- A circuit breaker's mechanism has two steel frames with inner faces 54.8 mm apart. Two 7 mm pins cross between them, through 7.1 mm holes.
- In the middle of each pin turns a 4 mm thick plate: the cradle on one, the latch on the other. A sleeve on each side must keep the plate central and let it turn.
- On the cradle's pin the sleeves are also stops. Measured from the middle plane, a toggle link strikes each one at 4.2 to 7.2 mm, and a side wall of the handle's lever at 25.2 to 27.2 mm. Both will be cut to suit the sleeve's outside.
- Worst push: 250 N on the handle, 98 mm from its pivot. The stops act at 27.5 mm, so each sleeve takes 250 × 98 / 27.5 / 2 = 450 N.
- 8,000 operations, greased.
- Four in each breaker, 80,000 a year.

Spacing and stopping can be done by one plain tube, so I saw it from stock and use the same piece in all four places.

The length is 25.2 mm. Two sleeves and the 4 mm plate fill 54.4 of the 54.8 mm between the frames, and the 0.4 mm left lets the plate turn.

The tube is 5/16 inch, 7.94 mm outside, with a 0.4 mm wall. Its 7.14 mm bore slides over the 7 mm pin with 0.14 mm of play, so a blow pushes the thin wall onto the pin, which takes the load. The outside is 0.8 mm larger than the frames' holes, so the ends bear on the frames and cannot enter them.

The lever's wall meets the sleeve along a line only 2 mm wide, with up to 450 N. Soft tube would dent there and shift the stop. C45 can be hardened, and 40 HRC after sawing is enough.

The model, in FreeCAD:

```python
"""Sleeve."""

import FreeCAD as App
import Part
from FreeCAD import Vector

STEEL_T = 2
HARD_T = 4
PLAY = 0.2
SLEEVE_D = 5 / 16 * 25.4
LEVER_IN = 25.2
FRAME_X = LEVER_IN + STEEL_T + PLAY
SLEEVE_L, SLEEVE_WALL = FRAME_X - HARD_T / 2 - PLAY, 0.4
outside = SLEEVE_D
bore = SLEEVE_D - 2 * SLEEVE_WALL
length = SLEEVE_L

tube = Part.makeCylinder(outside / 2, length)
tube = tube.cut(Part.makeCylinder(bore / 2, length + 2, Vector(0, 0, -1)))

result = tube
Part.show(result)
```
